The first link of a robot arm is a housing open at the bottom. Its floor also carries the elbow, and the belt is fitted and timed on it before the housing goes on.

Datum: shoulder axis, x toward the elbow axis at 133.35 mm, heights from the link's underside.
- The housing's recess is 4 mm deep, with round ends of 34.3 mm radius at the shoulder and 31.8 mm at the elbow. It has eight M3 threads: at x = 56, y = ±28.7; at x = 100, y = ±27.8; and on a 27.2 mm radius round the elbow at ±30° and ±85°.
- A fixed pulley of Ø59.5 stands in the shoulder end.
- The elbow post has a Ø26 foot whose underside lies at 3 mm, with three M3 threads on a 9.7 mm radius at 0°, 120° and 240°. Hose and leads, 3.8 mm wide side by side, enter under it from the shoulder side, where the foot has a slot 7 mm wide.
- Fixed on top: a belt tensioner, M2.5 at (45.9, −11.8); saddle and clip, M3 at (56, 9) and (76, −1).

The post brings 7.1 N·m of tilt. The column's cap, Ø114 about the shoulder axis, lies 0.5 mm below the link. Make 400 a year.

A 4 mm plate of 6061 fills the recess flush, milled to an outline 0.1 mm smaller all round. It is milled, not just cut, because the post's seat and the cable groove have set depths.

The seat is Ø26.04 and 1 mm deep. It centres the post, and three screws countersunk from below hold it. The groove is 7 mm wide and 2.8 mm deep and runs the last 36 mm to the elbow axis, so hose and leads can pass under the post's foot. Only 1.2 mm of metal is left there.

Tilt at the elbow passes to the housing through its screws. Between the front pair and the pair at x = 100 the lever is 57 mm, so each pair takes 7.1 / 0.057 = 125 N, which M3 screws carry easily.

At the shoulder a Ø60.5 hole clears the fixed pulley by 0.5 mm and leaves a rim 4 mm wide. Tensioner, saddle and clip have threads right through. All heads below are countersunk, which keeps the underside flush; the nearest is 62.9 mm from the shoulder axis, outside the column's cap. The threads of tensioner and saddle do open over the cap, so their screws must not stand out below.

The model, in FreeCAD:

```python
"""Inner link floor."""

import math
import FreeCAD as App
import Part
from FreeCAD import Vector

IDLER_THROW = 2
PULLEY_RIM = 59.5
LINK = 133.35
INNER_ENDS = (35.5, 33)
LIP = 1.2
FLOOR_T = 4
LID_PLAY = 0.1
ARM_POST_FLANGE = 26
ARM_POST_SEAT = 1
ARM_POST_SCREW_R = 9.7
GROOVE_W, GROOVE_L, GROOVE_DEPTH = 7, 36, 2.8  # hose grooves
INNER_IDLER = (44, -12.5)
INNER_IDLER_TURN = 20
ARM_SADDLE = (56, 9)
UNION_AT = (76, 5)
CLIP_REACH = 6
CLEARANCE = {2: 2.4, 2.5: 2.9, 3: 3.4, 4: 4.5, 5: 5.5, 6: 6.6}


def polar(r, angle, about=(0, 0)):
    return about[0] + r * math.cos(math.radians(angle)), about[1] + r * math.sin(math.radians(angle))


def circle_of(r, angles, about=(0, 0)):
    return [polar(r, a, about) for a in angles]


def holes(points, d, low, high):
    """Like holes, from one height to another."""
    return [Part.makeCylinder(d / 2, high - low, Vector(x, y, low)) for x, y in points]


def sunk(points, size, depth):
    """Screw holes, countersunk from below."""
    d, head_d = CLEARANCE[size], 2.24 * size  # ISO 10642
    heads = [Part.makeCone(head_d / 2 + 0.1, d / 2, (head_d - d) / 2 + 0.1, Vector(x, y, -0.1)) for x, y in points]
    return holes(points, d, 0, depth) + heads


ELBOW_POST_SCREWS = circle_of(ARM_POST_SCREW_R, (0, 120, 240))


def eccentric_screw(idler, turn=0):
    """It lies along the belt from the idler's centre, so that the idler stands in the middle of its take-up."""
    return [polar(IDLER_THROW, turn, idler)]


def along_link(ends, inset, xs, end, angles):
    """Points inset from a link's edge: at xs on both sides, and at these angles round one end."""
    flank = [(x, way * (ends[0] + (ends[1] - ends[0]) * x / LINK - inset)) for x in xs for way in (-1, 1)]
    return flank + circle_of(ends[end] - inset, angles, (LINK * end, 0))


FLOOR_SCREWS = along_link(INNER_ENDS, 5.8, (56, 100), 1, (-85, -30, 30, 85))


def link_outline(ends, inset=0):
    """Two round ends, a link's length apart, and their tangents."""
    r0, r1 = ends[0] - inset, ends[1] - inset
    lean = math.degrees(math.acos((r0 - r1) / LINK))
    a, b, c = [Vector(x, y, 0) for x, y in circle_of(r0, (lean, 180, -lean))]
    d, e, f = [Vector(x, y, 0) for x, y in circle_of(r1, (-lean, 0, lean), (LINK, 0))]
    return Part.Face(Part.Wire([
        Part.Arc(a, b, c).toShape(),
        Part.LineSegment(c, d).toShape(),
        Part.Arc(d, e, f).toShape(),
        Part.LineSegment(f, a).toShape(),
    ]))


def hose_groove(z):
    r = GROOVE_W / 2
    x0, x1 = LINK - GROOVE_L, LINK
    return Part.Face(Part.Wire([
        Part.Arc(Vector(x0, r, z), Vector(x0 - r, 0, z), Vector(x0, -r, z)).toShape(),
        Part.LineSegment(Vector(x0, -r, z), Vector(x1, -r, z)).toShape(),
        Part.Arc(Vector(x1, -r, z), Vector(x1 + r, 0, z), Vector(x1, r, z)).toShape(),
        Part.LineSegment(Vector(x1, r, z), Vector(x0, r, z)).toShape(),
    ]))


FLOOR = dict(
    seat=holes([(LINK, 0)], ARM_POST_FLANGE + 0.04, FLOOR_T - ARM_POST_SEAT, FLOOR_T),
    post=sunk([(LINK + x, y) for x, y in ELBOW_POST_SCREWS], 3, FLOOR_T - ARM_POST_SEAT),
    idler=holes(eccentric_screw(INNER_IDLER, INNER_IDLER_TURN), 2.5, 0, FLOOR_T),
    clamps=holes([ARM_SADDLE, (UNION_AT[0], UNION_AT[1] - CLIP_REACH)], 3, 0, FLOOR_T),
    screws=sunk(FLOOR_SCREWS, 3, FLOOR_T),
    pulley=holes([(0, 0)], PULLEY_RIM + 1, 0, FLOOR_T))

floor = link_outline(INNER_ENDS, LIP + LID_PLAY).extrude(Vector(0, 0, FLOOR_T))
floor = floor.cut(hose_groove(FLOOR_T - GROOVE_DEPTH).extrude(Vector(0, 0, GROOVE_DEPTH)))
for pattern in FLOOR.values():
    for hole in pattern:
        floor = floor.cut(hole)

result = floor.removeSplitter()
Part.show(result)
```
